We need 1,200 conductors a year to take 158 A from the inner end of a transformer's secondary, an aluminium sheet 240 mm high and 0.4 mm thick, down to a copper neutral bar that moves with the coil. From the coil's middle, the sheet's inner face is 91.5 mm to the front, with a 10 mm air duct behind it that is free for 24 mm to each side; the bar is 32 mm wide, its underside 223.5 mm below and its M8 bolt 170 mm to the front. On the way down, at two coils of every three, lies a clamp bolt, 168.5 mm below and 8.5 mm to one side, whose end reaches 102 mm to the front. The winding runs at up to 170 °C, cables with 90 °C insulation are bolted to the bar, cool inlet air rises round it, and a coil's place may vary by about 1 mm.

This lead collects current from the whole height of a thin sheet and must arrive at the bar much cooler than it left. It is aluminium, like the sheet, so the two can be welded. At 32 x 3 it has the sheet's own section, 96 mm², and carries 158 / 96 = 1.65 A/mm².

The upper part runs up the full 240 of the sheet. Being 3 thick, it leaves 7 of the duct open, and it stands 8 clear of the duct's limits on each side.

Straight down, it would run into the clamp bolt, so below the coil it bends forward at 38° from the level and passes in front. It then drops another 50 through the inlet air, which takes heat out before the bar. A last bend makes a level tongue under the bar, ending flush with its front edge.

The hole is 11 for an M8 bolt, which gives 1.5 of play each way for the coil's place. The tongue is tinned where it meets copper. Laser cutting and three bends, with inner radii of 3, need no special tools.

The model, in FreeCAD:

```python
"""Start lead. Welded across the secondary's first turn; it leaves downward to the neutral bar."""

import FreeCAD as App
import Part
from FreeCAD import Vector
from math import radians, tan

BUILD = 35
STRIP_W = 150
WINDING_H, MARGIN = 240, 10
COIL_H = WINDING_H + 2 * MARGIN
LEG_PLAY, MANDREL_R = 2, 3
WEDGE_T = 5
BARRIER_T = 1.5
DUCT = 10


def grown(outline, by):
    """An outline (half width, half depth, corner radius) with a layer wound on it."""
    return tuple(round(size + by, 2) for size in outline)


BARRIER_IN = (BUILD + LEG_PLAY, STRIP_W / 2 + WEDGE_T, MANDREL_R)
BARRIER_OUT = grown(BARRIER_IN, BARRIER_T)
SECONDARY_IN = (BARRIER_OUT[0], BARRIER_OUT[1] + DUCT, BARRIER_OUT[2])
START_W, START_T = 32, 3  # the secondaries' start leads, of the sheet's own section, which meet on the neutral bar
LEAD_HOLE = 11  # for M8, with play for the place of a start lead on its coil
NEUTRAL_W = 32
NEUTRAL_Y = -170
START_KNEE_H, START_FALL, START_SLOPE = -COIL_H / 2 - 5, 40, 38  # the slope, from the level, leaves room at the clamp bolts
START_DROP = 50  # then each lead hangs in the inlet air, and sheds the winding's heat before it reaches the cables on the neutral bar
START_TONGUE_H = START_KNEE_H - START_FALL - START_DROP
SIDES = (-1, 1)


def bent(spots, t):
    """The section of a sheet t thick whose middle line runs through the points in the YZ plane; the inner radius is t."""
    middle_r = t + t / 2
    ways = [(b - a).normalize() for a, b in zip(spots, spots[1:])]
    setbacks = [0, *(middle_r * (a - b).Length / (a + b).Length for a, b in zip(ways, ways[1:])), 0]
    faces = []
    outlines = []
    for side in SIDES:
        shifts = [Vector(0, -way.z, way.y) * (side * t / 2) for way in ways]
        flats = [(spots[n] + shifts[n] + way * setbacks[n], spots[n + 1] + shifts[n] - way * setbacks[n + 1]) for n, way in enumerate(ways)]
        edges = [Part.LineSegment(*flats[0]).toShape()]
        for n in range(1, len(ways)):
            start, end = flats[n - 1][1], flats[n][0]
            inward = (ways[n] - ways[n - 1]).normalize()
            centre = spots[n] + inward * (2 * middle_r / (ways[n - 1] + ways[n]).Length)
            edges.append(Part.Arc(start, centre - inward * (start - centre).Length, end).toShape())
            edges.append(Part.LineSegment(*flats[n]).toShape())
        faces.append(flats)
        outlines.append(edges)
    first_end = Part.LineSegment(*[flats[0][0] for flats in faces]).toShape()
    last_end = Part.LineSegment(*[flats[-1][1] for flats in faces]).toShape()
    return Part.Face(Part.Wire([*outlines[0], last_end, *reversed(outlines[1]), first_end]))


def strip(line, width, t):
    """A bent strip whose middle line lies in the YZ plane."""
    return bent(line, t).translated(Vector(-width / 2, 0, 0)).extrude(Vector(width, 0, 0))


START_Y = -SECONDARY_IN[1] + START_T / 2
START_KNEE, START_WAY = Vector(0, START_Y, START_KNEE_H), Vector(0, -1 / tan(radians(START_SLOPE)), -1)
START_ELBOW = START_KNEE + START_WAY * START_FALL
START_LINE = [
    Vector(0, START_Y, WINDING_H / 2),
    START_KNEE,
    START_ELBOW,
    Vector(0, START_ELBOW.y, START_TONGUE_H),
    Vector(0, NEUTRAL_Y - NEUTRAL_W / 2, START_TONGUE_H),
]

lead = strip(START_LINE, START_W, START_T)
hole = Part.makeCylinder(LEAD_HOLE / 2, 2 * START_T, Vector(0, NEUTRAL_Y, START_TONGUE_H - START_T))

result = lead.cut(hole)
Part.show(result)
```
